The near side of a robot's shoulder carries a moving cable loop that must be closed off from hands and dust, yet opened easily for service. 800 covers a year.

Datum: the shoulder axis on the flat, machined seat; positions are (rearward, up) in mm.
- M4 threads in the seat: (-85, -5), (-62, -82), (-27, -143), (60, -143), (80, -64), (84, 12) and (0, 85).
- The seat's edge is an arc of 91 radius round the top; below, the seat ends 154.5 under the axis.
- Clips that turn with the arm rise 24.5 above the seat within 50 of the axis. The cable bundle rises 20 above it, down to 110 below the axis; its fixed clips, centred 65 from the axis, rise 22.
- The robot's width allows 35 above the seat.
- Visible part, dry indoor use, flame-retardant. It comes off with a hex key.

This is a visible shell with a shape that follows the seat, so I mould it in PC-ABS V0, coloured through, in a plain two-plate tool. The wall is 2.5 mm.

The rim runs at 90.5 radius round the top, half a millimetre inside the seat's edge, and down to 154 below the axis. A leaning skirt 11 high leads into a broad chamfer and a top crowned to 760 radius. The top is 35 high near the axis, where the turning clips need the room, and falls toward the foot. Inside, about 30 remains at 50 from the axis, over clips of 24.5.

The screw heads sit in wells on 4 mm floors. At 85 from the axis an 8 mm well would leave only 1.5 mm of skirt, and the two on the lower sides little more, so five wells open out through the side. They still draw straight, with no slides in the tool. The two lowest lie 7 or more from the edge and stay closed.

CAD program (CadQuery, mm):

```python
"""Shoulder cover."""

import math
import cadquery as cq

CLEARANCE = {2.5: 2.9, 3: 3.4, 4: 4.5, 5: 5.5, 6: 6.6}
COUNTERBORE = {3: 6.5, 4: 8, 5: 10, 6: 11}
DRAFT = math.tan(math.radians(1.1))


def polar(radius, angles, centre=(0, 0)):
    return [(centre[0] + radius * math.cos(math.radians(a)), centre[1] + radius * math.sin(math.radians(a))) for a in angles]


SHOULDER_COVER_RADIUS, SHOULDER_COVER_FOOT = 90.5, [(-59, -110, 110), (-28, -154, 9), (68, -154, 9), (87, -75, 260)]
SHOULDER_COVER_SCREWS = [(-85, -5), (-62, -82), (-27, -143), (60, -143), (80, -64), (84, 12), (0, 85)]
COVER_WALL, COVER_FLOOR = 2.5, 4


def rounded(corners):
    """The circles that round the corners (a, b, radius) of a polygon, given anticlockwise. A hollow corner's radius comes out negative."""
    circles = []
    for before, (a, b, radius), after in zip(corners[-1:] + corners[:-1], corners, corners[1:] + corners[:1]):
        back, ahead = (cq.Vector(p[0] - a, p[1] - b).normalized() for p in (before, after))
        centre = cq.Vector(a, b) + (back + ahead).normalized() * (radius / math.sin(back.getAngle(ahead) / 2))
        circles.append((centre.x, centre.y, radius if ahead.cross(back).z > 0 else -radius))
    return circles


def leaving(circles):
    """The angle at which a taut string leaves each circle for the next."""
    return [math.atan2(q[1] - p[1], q[0] - p[0]) - math.acos((p[2] - q[2]) / math.dist(p[:2], q[:2])) for p, q in zip(circles, circles[1:] + circles[:1])]


def drawn_in(circles, inset, least):
    """The outline that lies inset inside this one, with no corner sharper than least."""
    normals, inner = leaving(circles), []
    for k, (a, b, r) in enumerate(circles):
        shift = min(r - inset - least, 0) / (1 + math.cos(normals[k] - normals[k - 1]) + 1e-9)
        inner.append((a + shift * (math.cos(normals[k - 1]) + math.cos(normals[k])), b + shift * (math.sin(normals[k - 1]) + math.sin(normals[k])), max(r - inset, least)))
    return inner


def outline(level, circles, inset=0):
    """The wire of a string drawn anticlockwise round circles (a, b, radius); it runs inside those of negative radius."""
    circles = [(a, b, r - inset) for a, b, r in circles]
    plane = cq.Workplane("XY", origin=(0, 0, level))
    if len(circles) == 1:
        a, b, r = circles[0]
        return plane.moveTo(a, b).circle(r).val()
    normals = leaving(circles)

    def touch(c, angle):
        return (c[0] + c[2] * math.cos(angle), c[1] + c[2] * math.sin(angle))

    string = plane.moveTo(*touch(circles[0], normals[-1]))
    for k, circle in enumerate(circles):
        first, last = normals[k - 1], normals[k]
        sweep = (last - first) % math.tau if circle[2] > 0 else -((first - last) % math.tau)
        string = string.threePointArc(touch(circle, first + sweep / 2), touch(circle, last))
        string = string.lineTo(*touch(circles[(k + 1) % len(circles)], last))
    return string.close().val()


def slab(circles, *stations):
    """An outline drawn upwards through stations (level, inset)."""
    return cq.Solid.makeLoft([outline(level, circles, inset) for level, inset in stations], True)


def crowned(rim, skirt, height, bevel, inset, crown):
    """A skirt, a broad chamfer and a crown, with both creases rounded; with an inset, the room under them."""
    crease = skirt - 0.4 * inset
    body = cq.Workplane(obj=cq.Solid.makeLoft([
        outline(0, rim, inset),
        outline(crease, rim, inset + 2 * DRAFT * skirt),
        outline(height - inset, drawn_in(rim, bevel + 0.4 * inset, 9 - inset)),
    ], True))
    barrel = (
        cq.Workplane("YZ", origin=(-150, crown[0], height - 0.5 - crown[1]))
        .circle(crown[1] - inset)
        .extrude(300)
    )
    body = body.intersect(barrel)
    body = body.faces("%CYLINDER").sort(lambda f: f.Area())[-1].edges().fillet(12 - inset)
    return (
        body.edges()
        .filter(lambda e: all(abs(e.positionAt(t).z - crease) < 1e-3 for t in (0, 0.4, 1)))
        .fillet(6 - inset)
    )


def with_wells(skin, room, spots, size, height, notches):
    """notches: the way in which each well opens through the skirt, if it does."""
    well = COUNTERBORE[size] / 2
    for spot, way in zip(spots, notches):
        shape = [(*spot, well)]
        if way is not None:
            shape.append((*polar(12, [way], spot)[0], well + 0.5))
        skin = skin.cut(slab(shape, (COVER_FLOOR, 0), (height + 1, -height * DRAFT)))
        room = room.cut(slab(shape, (-1, -1.7), (height + 1, -1.7 - height * DRAFT)))
    holes = (
        cq.Workplane("XY", origin=(0, 0, -1))
        .pushPoints(spots)
        .circle(CLEARANCE[size] / 2)
        .extrude(COVER_FLOOR + 2)
    )
    return skin.cut(holes), room


def shoulder_cover_rim():
    ends = polar(SHOULDER_COVER_RADIUS, (2, 194))
    return [(0, 0, SHOULDER_COVER_RADIUS), *rounded([(*ends[1], 1), *SHOULDER_COVER_FOOT, (*ends[0], 1)])[1:-1]]


def shoulder_cover_bodies():
    skin, room = (crowned(shoulder_cover_rim(), 11, 35.5, 25, inset, crown=(10, 760)) for inset in (0, COVER_WALL))
    return with_wells(skin, room, SHOULDER_COVER_SCREWS, 4, 35, (183, 195, None, None, 350, 8, 90))


skin, room = shoulder_cover_bodies()
result = skin.cut(room)
```
